A robotic mower charges when a fixed dock pin presses on this contact, which carries 2.5 A outdoors in wet grass. It hangs under a flat plastic floor on one M4 bolt, the datum, and must touch the end of a 6 mm brass sleeve there and cover a 9.6 mm seal recess round it; the bolt's washer is 9 mm across, and two ridges 14.4 mm apart flank the seat. The 4 mm pin comes in level, 14 mm below the floor, up to 4 mm off to the side, and its tip stops 34 mm ahead of the bolt, or 29 mm at worst. We need 100,000 a year.

The contact has to be conductor and spring at once, so I choose beryllium copper strip, stamped, bent once, then age-hardened, and nickel plated against the wet. The strip is 0.4 mm thick and 14 mm wide, which fits between the ridges, covers the seal recess and catches a pin 4 mm off centre. It runs forward under the floor and turns down 36 mm ahead of the bolt, to 22 mm below the floor.

The pin therefore pushes it back 2 mm, or 7 mm at worst. Bending over the free 31 mm and the 14 mm drop gives about 0.7 mm/N for a very small push. As the leaf tips, though, its front end sinks and the pin props it up, which stiffens it: the pin sees about 4 N, and 21 N at worst. Next to the bend the strip is then curved to a radius of about 31 mm, so the worst stress is 131,000 × 0.2 / 31 = 850 MPa. The hardened strip yields at about 1,100 MPa, so the leaf springs back.

Phosphor bronze strip of 0.6 mm needs no hardening, but the same curve stresses it to 110,000 × 0.3 / 31 = 1,060 MPa. Hard phosphor bronze yields at 600 to 700 MPa, so such a leaf stays bent after the worst push and may no longer reach the pin. The bend's inner radius of 1.5 mm, nearly four times the thickness of the beryllium copper, suits that strip.

CAD program (FreeCAD, mm):

```python
"""Charging contact. Leaf that a pin of the dock presses back; z = 0 is the face against the floor."""

import math

import FreeCAD as App
import Part
from FreeCAD import Vector

FRONT_FLOOR_Z = 106
CONTACT_X = 74
CONTACT_W = 14
CONTACT_T = 0.4  # beryllium copper, age-hardened after bending
CONTACT_NOSE = 38
CONTACT_LOW = 84

CONTACT_TAIL, CONTACT_BEND, CONTACT_HOLE = 8, 1.5, 4.3

nose, drop, t, r = CONTACT_NOSE - CONTACT_X, FRONT_FLOOR_Z - CONTACT_LOW, CONTACT_T, CONTACT_BEND


def point(x, z):
    """A point of the side profile."""
    return Vector(x, -CONTACT_W / 2, z)


def bend(radius):
    """Quarter arc about the centre of the bend, from its top round to the nose."""
    x, z = nose + t + r, -t - r
    k = radius * math.sqrt(0.5)
    return Part.Arc(point(x, z + radius), point(x - k, z + k), point(x - radius, z)).toShape()


leg = Part.makePolygon([point(nose, -t - r), point(nose, -drop), point(nose + t, -drop), point(nose + t, -t - r)])
leaf = Part.makePolygon([point(nose + t + r, -t), point(CONTACT_TAIL, -t), point(CONTACT_TAIL, 0), point(nose + t + r, 0)])
side = Part.Wire([bend(r + t)] + leg.Edges + [bend(r)] + leaf.Edges)
part = Part.Face(side).extrude(Vector(0, CONTACT_W, 0))

hole = Part.makeCylinder(CONTACT_HOLE / 2, 3 * t, Vector(0, 0, -2 * t))
result = part.cut(hole)
Part.show(result)
```
